If its control fails, the turret of a robot must be caught just past its range. Your part hangs from the turret and runs in a groove of the fixed base, 123 mm from the turning axis; the groove's end catches it.

Take the base's top face as zero. The groove is 18 mm wide and 10 mm deep below it, with 5 mm radii along its floor. Above it the turret has a relief slot, also 18 mm wide, which follows the groove for 35 mm to either side of your part's axis, up to +35 mm; solid cast iron follows for another 60 mm and can hold the part.

A run-in at full speed brings 320 J. The castings bear 15 kN at the groove's end, no more. The motor alone can push with 1,040 N m about the turning axis, and that should leave no lasting bend. The part may be spent in a crash and replaced. 1,000 a year.

The force is capped and the energy is not small, so the pin must yield and go on yielding without breaking. I use 42CrMo4 tempered to about 30 HRC, with a yield near 750 MPa.

At 16 mm diameter the full plastic moment is 16³/6 × 750 = 512 N m. Over the free 35 mm that is 14.6 kN as the whole section begins to yield, and 320 J bends the pin by at most 320/512 rad, about 36°. But the steel hardens as it bends, toward its tensile strength of about 950 MPa: 16³/6 × 950 = 649 N m, or 18.5 kN. That is 3.5 kN over what the castings bear, and a thinner pin would be bent by the motor. Before the pin is made, base and turret must be changed to ductile iron, with the groove's end and the pin's socket laid out for 22 kN. The motor's push is 1,040/0.123 = 8.5 kN, or 296 N m; the pin starts to yield at about 302 N m. That margin is thin, so a test must show that it stays straight.

The pin is 93 mm long: 50 mm bonded in the turret, 35 mm free and 8 mm in the groove, 2 mm clear of its floor. It is plain bright bar, faced to length and blackened, with a 2.5 mm chamfer below and 1 mm above. A step or groove would gather the bending in one place.

CAD program (build123d, mm):

```python
"""Stop pin, upright as fitted, on its own axis. Z = 149 is the base's top face, the brief's zero."""

from collections import namedtuple
from math import asin, atan2, copysign, cos, degrees, pi, radians, sin, tan
from build123d import *

LEAD_IN = 0.5
Round = namedtuple("Round", "axis outside inside", defaults=((),))  # (radius, level[, chamfer]) by rising level


def point(axis, w, u=0, v=0):
    return Vector(*{"X": (w, u, v), "Y": (u, w, v), "Z": (u, v, w)}[axis])


def level(axis, w):
    return {"X": Plane.YZ.offset(w), "Y": Plane.XZ.offset(-w), "Z": Plane.XY.offset(w)}[axis]


def circle_of(pcd, count, first=0, about=(0, 0), without=()):
    turns = [radians(first + 360 * k / count) for k in range(count) if k not in without]
    return tuple((about[0] + pcd / 2 * cos(t), about[1] + pcd / 2 * sin(t)) for t in turns)


def shifted(points, du, dv):
    return tuple((p[0] + du, p[1] + dv, *p[2:]) for p in points)


def outline(corners, inset=0):
    """A sketch through (u, v, corner radius), drawn in all round by inset."""
    spots = [Vector(c[0], c[1]) for c in corners]
    hand = copysign(1, sum(a.cross(b).Z for a, b in zip(spots, spots[1:] + spots[:1])))
    bends = []
    for k, (p, corner) in enumerate(zip(spots, corners)):
        a, b = (p - spots[k - 1]).normalized(), (spots[(k + 1) % len(spots)] - p).normalized()
        turn = atan2(a.cross(b).Z, a.dot(b))
        p += Vector(-a.Y - b.Y, a.X + b.X) * (hand * inset / (1 + a.dot(b)))
        r = max(corner[2] - inset * copysign(1, turn * hand), 1) if len(corner) > 2 and corner[2] else 0
        run = r * tan(abs(turn) / 2)
        bends.append((p - a * run, p + (b - a).normalized() * (r / cos(turn / 2) - r), p + b * run) if r else (p,))
    edges = []
    for k, bend in enumerate(bends):
        following = (k + 1) % len(bends)
        if (bends[following][0] - bend[-1]).dot(spots[following] - spots[k]) <= 0:
            raise ValueError(f"the radii at {corners[k]} and {corners[following]} run into each other")
        edges += [Edge.make_three_point_arc(*bend)] if len(bend) > 1 else []
        edges.append(Edge.make_line(bend[-1], bends[following][0]))
    return Face(Wire(edges))


def prism(corners, axis, start, end, inset=0):
    return Solid.extrude(level(axis, start) * outline(corners, inset), point(axis, end - start))


def revolved(profile, axis="Z", at=(0, 0)):
    """A body of revolution through (radius, level, corner radius)."""
    origin, along, across = point(axis, 0, *at), point(axis, 1), point(axis, 0, -1, 0)
    return Solid.revolve(Plane(origin, across, across.cross(along)) * outline(profile), 360, Axis(origin, along))


def rod(d, axis, start, end, at=(0, 0), end_d=None):
    plane = Plane(point(axis, start, *at), z_dir=point(axis, end - start))
    return Solid.make_cone(d / 2, end_d / 2, abs(end - start), plane) if end_d else Solid.make_cylinder(d / 2, abs(end - start), plane)


def chamfered(side, inner=False):
    """One side of a turned profile, with its chamfers laid out as points."""
    beyond = 1000 if inner else 0
    spots = [Vector(beyond, side[0][1]), *(Vector(p[0], p[1]) for p in side), Vector(beyond, side[-1][1])]
    out = []
    for before, p, after, given in zip(spots, spots[1:], spots[2:], side):
        out += [p + (q - p).normalized() * given[2] for q in (before, after)] if len(given) > 2 else [p]
    return [(p.X, p.Y) for p in out]


def turned(shape):
    outside = chamfered(shape.outside)
    inside = chamfered(shape.inside, True) if shape.inside else [(0, outside[0][1]), (0, outside[-1][1])]
    return revolved(outside + inside[::-1], shape.axis)


def machine(cuts):
    """Cuts faces, pockets, spigots, bores, seats and holes in the part that is being built.
    more: the cored size of a bore or seat, the size cleared round a spigot, the pitch of a thread."""
    tools = []
    for cut in cuts:
        lead = cut.start + copysign(LEAD_IN, cut.end - cut.start)
        if cut.kind in ("face", "channel", "pocket", "slit"):
            tools += [prism(shifted(cut.size, *p), cut.axis, cut.start, cut.end) for p in cut.at]
        elif cut.kind == "spigot":
            r, out = cut.size / 2, cut.more / 2
            tools += [revolved(((r - LEAD_IN, cut.start), (r, lead), (r, cut.end), (out, cut.end), (out, cut.start)), cut.axis, p) for p in cut.at]
        elif cut.kind == "seat":
            r = cut.size / 2
            tools += [revolved(((0, cut.start), (r + LEAD_IN, cut.start), (r, lead), (r, cut.end), (0, cut.end)), cut.axis, p) for p in cut.at]
        elif cut.kind == "slot":  # from the first place to the second
            a, b = (Vector(*p) for p in cut.at)
            half = (b - a).normalized().rotate(Axis.Z, 90) * cut.size / 2
            flanks = prism([(p.X, p.Y) for p in (a - half, b - half, b + half, a + half)], cut.axis, cut.start, cut.end)
            tools.append(flanks + [rod(cut.size, cut.axis, cut.start, cut.end, p) for p in cut.at])
        elif cut.kind == "grooves":
            toothed = Solid.extrude(level(cut.axis, cut.start) * pulley_outline(len(cut.at)), point(cut.axis, cut.end - cut.start))
            tools.append(rod(2 * tip_radius(len(cut.at)) + 2, cut.axis, cut.start, cut.end) - toothed)
        else:
            tools += [rod(cut.size, cut.axis, cut.start, cut.end, p) for p in cut.at]
    if tools:
        add(tools, mode=Mode.SUBTRACT)


BELT_PITCH = 3
BELT_CORD = 0.38
GROOVE_D, GROOVE_ENTRY = 2, 0.3  # HTD 3M: a round groove 1.3 deep for a tooth of 1.2, with rounded entries


def pitch_radius(teeth):
    return teeth * BELT_PITCH / (2 * pi)


def tip_radius(teeth):
    return round(pitch_radius(teeth) - BELT_CORD, 2)


def pulley_teeth(teeth):
    """For each tooth, the centres of the groove before it, of its two rounded edges and of the groove after it."""
    r = tip_radius(teeth) - GROOVE_ENTRY
    edge, step = 2 * degrees(asin((GROOVE_D / 2 + GROOVE_ENTRY) / (2 * r))), 360 / teeth
    return [[Vector(*p) for p in row] for row in zip(*(circle_of(2 * r, teeth, first) for first in (0, edge, step - edge, step)))]


def pulley_outline(teeth):
    beside = lambda centre, direction, r=GROOVE_ENTRY: centre + direction.normalized() * r
    rows, edges = pulley_teeth(teeth), []
    for (before, a, b, groove), (_, following, *_) in zip(rows, rows[1:] + rows[:1]):
        arcs = [(beside(c, hollow - c), beside(c, (hollow - c).normalized() + c.normalized()), beside(c, c)) for c, hollow in ((a, before), (b, groove))]
        arcs.append((beside(a, a), (a + b).normalized() * tip_radius(teeth), beside(b, b)))
        arcs.append((beside(b, groove - b), beside(groove, -groove, GROOVE_D / 2), beside(following, groove - following)))
        edges += [Edge.make_three_point_arc(*arc) for arc in arcs]
    return Face(Wire.combine(edges)[0])


DRUM_H = 149
STOP_D = 16
STOP_LEVER = 35
STOP_SOCKET = 50
STOP_GROOVE_DEPTH = 10
STOP_MOUTH = DRUM_H + STOP_LEVER
STOP_PIN_SHAPE = Round("Z", ((STOP_D / 2, DRUM_H - STOP_GROOVE_DEPTH + 2, 2.5), (STOP_D / 2, STOP_MOUTH + STOP_SOCKET, 1)))
shape = STOP_PIN_SHAPE
cuts = ()

with BuildPart() as piece:
    add(turned(shape))
    machine(cuts)

result = piece.part
```
